This is the moving frame under a printer's bed, running over a fixed deck with a print of up to 2 kg. From the bed's centre and the deck's top: two 8 mm rods travel with it at x = ±50, 12 mm up, their ends in clamps 227 mm apart, seat to seat, each with two M3 screws 13 mm apart and 6.5 mm above the rod; the rods run through fixed guide blocks 21.5 mm high; between these, two fixed belt idlers at x = 7 have bolt heads that reach 22.2 mm up; and the bed plate, 160 x 230 mm, has its underside 32 mm up, on M3 levelling screws at (±75, ±110) with springs 15 mm long. A 6 mm belt, 15 mm up near x = 15, pulls at either end with up to 40 N, and the front end must press a switch at x = 27, 7 mm up. Pupils reach under it to level the bed; keep it light; 3,000 a year.

The sheet has to clear the guide blocks and still leave 15 mm for the springs, and no flat sheet does both. So the middle, 120 mm wide, has its underside 25 mm above the deck and passes the blocks with 3.5 mm to spare and the idlers' bolts with 2.8 mm, while a wing on each side drops by 9.5 mm to seat the springs. These folds also stiffen it lengthwise, and 1.5 mm DC01 is enough.

Both ends turn down as plates, 22 mm deep. They hold the rod clamps, and the front one meets the switch. The rod holes are 9 mm, so each clamp can settle on its rod.

For the belt, two slots in each plate leave a bar 2.5 mm wide and 8 mm long, and the belt loops round it with no extra fitting. At 40 N the bar sees about 60 MPa.

Two windows of 80 x 80 mm save 150 g of moving mass.

The blank is too long at this thickness for our tumbling trough, so it is brushed flat on both faces before bending. That breaks the edges by 0.3 mm. Powder follows.

The part in build123d (millimetres):

```python
"""Bed carrier. The hand meets it at the thumbwheels, so all its cut edges are broken, but for the screw holes.

x and y run from the bed's centre, y toward the front; the deck's top lies at z = 76."""

from build123d import *

THIN = 1.5
BEND_R = 1.5
CLEAR3 = 3.4
EDGE = 0.3
DECK_Z = 76
HOUSING_H = 12
CLAMP_SCREW = 6.5
ROD_HOLE = 9  # in the sheet behind a clamp, which floats to its rod
BED_X = 190
BED_W = 160
BED_L = 230
BED_SCREWS = (150, 220)
CARRIER_W, CARRIER_Z, CARRIER_END, WING_DROP = 120, 102.5, 22, 9.5
WING_Z = CARRIER_Z - WING_DROP
Y_RODS = 100
Y_ROD_Z = DECK_Z + HOUSING_H
Y_BELT_Z, ANCHOR_X, ANCHOR_BAR, ANCHOR_SLOT = 91, 205.5, 2.5, (2.5, 8)
Y = Vector(0, 1, 0)
Z = Vector(0, 0, 1)


def grid(centre, across, along=None):
    """The four corners of a hole pattern."""
    return [(centre[0] + i * across / 2, centre[1] + j * (along or across) / 2) for i in (-1, 1) for j in (-1, 1)]


def rect(u0, u1, v0, v1, r=0):
    with BuildSketch() as s:
        with Locations(((u0 + u1) / 2, (v0 + v1) / 2)):
            RectangleRounded(abs(u1 - u0), abs(v1 - v0), r) if r else Rectangle(abs(u1 - u0), abs(v1 - v0))
    return s.sketch


def outline(*corners):
    """A polygon; a third number rounds that corner."""
    with BuildSketch() as s:
        flat = [c[:2] for c in corners]
        turn = sum(a[0] * b[1] - a[1] * b[0] for a, b in zip(flat, flat[1:] + flat[:1]))
        Polygon(*(flat if turn > 0 else flat[::-1]), align=None)
        for c in (c for c in corners if len(c) == 3):
            fillet(s.vertices().sort_by_distance((c[0], c[1], 0))[0], c[2])
    return s.sketch


def rounds(d, centres):
    with BuildSketch() as s:
        with Locations(*centres):
            Circle(d / 2)
    return s.sketch


def folded(t, *path):
    """The section of a folded sheet: one face follows path, and the metal lies to its left."""
    p = [Vector(q) for q in path]
    ways = [(b - a).normalized() for a, b in zip(p, p[1:])]
    left = [Z.cross(w) for w in ways]
    near, far = [path[0]], [tuple(p[0] + left[0] * t)[:2]]
    for k in range(1, len(p) - 1):
        outside = ways[k - 1].cross(ways[k]).Z > 0
        mitre = p[k] + (left[k - 1] + left[k]) * (t / (1 + left[k - 1].dot(left[k])))
        near.append((*path[k], BEND_R + t * outside))
        far.append((mitre.X, mitre.Y, BEND_R + t * (not outside)))
    return outline(*near, path[-1], tuple(p[-1] + left[-1] * t)[:2], *far[::-1])


def across_y(y):
    """Sketch axes x and z; it faces the rear."""
    return Plane.XZ.offset(-y)


def level(z):
    return Plane.XY.offset(z)


def clamp_holes(rod, back):
    """The two screws of a rod clamp; back is the way from the rod to them."""
    return [(rod[0] + CLAMP_SCREW * (back[0] + s * back[1]), rod[1] + CLAMP_SCREW * (back[1] + s * back[0])) for s in (-1, 1)]


Y_CLAMP_HOLES = [h for s in (-1, 1) for h in clamp_holes((s * Y_RODS / 2, Y_ROD_Z), (0, 1))]
EITHER = (-1, 1)


def carrier_body():
    """The carrier with square edges."""
    w, end, edge = CARRIER_W / 2, BED_L / 2, BED_W / 2
    low, neck, relief = CARRIER_Z - CARRIER_END, CARRIER_W / 2 - 2.5, THIN + BEND_R + 1
    with BuildPart() as carrier:
        extrude(Plane.XZ * folded(THIN, (edge, WING_Z), (w + WING_DROP, WING_Z), (w, CARRIER_Z), (-w, CARRIER_Z), (-w - WING_DROP, WING_Z), (-edge, WING_Z)), end, both=True)
        fillet(carrier.edges().filter_by(Axis.Z).filter_by(lambda e: abs(e.center().X) > edge - 0.1), 3)
        for s in EITHER:
            extrude(across_y(s * end) * outline((-w, CARRIER_Z + 4), (-w - 4, CARRIER_Z), (-w + 1, CARRIER_Z - 5), (w - 1, CARRIER_Z - 5), (w + 4, CARRIER_Z), (w, CARRIER_Z + 4)),
                    relief, dir=Y * -s, mode=Mode.SUBTRACT)  # bend reliefs
        extrude(Plane.YZ * folded(THIN, (end, low + 5), (end, CARRIER_Z), (-end, CARRIER_Z), (-end, low + 5)), neck, both=True)
        for s in EITHER:
            extrude(across_y(s * end) * outline((-w, low, 3), (w, low, 3), (w, CARRIER_Z - relief), (-w, CARRIER_Z - relief)), THIN, dir=Y * -s)
        with BuildSketch(Plane.XZ):
            add([rounds(CLEAR3, Y_CLAMP_HOLES), rounds(ROD_HOLE, [(s * Y_RODS / 2, Y_ROD_Z) for s in EITHER])])
            with Locations(*[(ANCHOR_X - BED_X + s * (ANCHOR_BAR + ANCHOR_SLOT[0]) / 2, Y_BELT_Z) for s in EITHER]):
                RectangleRounded(*ANCHOR_SLOT, 0.5)
        extrude(amount=end, both=True, mode=Mode.SUBTRACT)
        with BuildSketch(level(WING_Z - THIN)):
            add(rounds(CLEAR3, grid((0, 0), *BED_SCREWS)))
            add([rect(-40, 40, s * 10, s * 90, 10) for s in EITHER])
        extrude(amount=WING_DROP + THIN, mode=Mode.SUBTRACT)
    return carrier.part


def cut_edges(sheet, t):
    """Where the two faces of a sheet meet its cuts."""
    normals = {}
    for face in sheet.faces():
        for edge in face.edges():
            normals.setdefault(edge, []).append(face.normal_at(edge @ 0.5))
    return [edge for edge, ways in normals.items() if ways[0].dot(ways[-1]) < 0.5 and abs(edge.length - t) > 0.01]


with BuildPart() as carrier:
    add(carrier_body())
    chamfer([edge for edge in cut_edges(carrier.part, THIN) if not (edge.is_closed and edge.radius < CLEAR3)], EDGE)

result = carrier.part
```
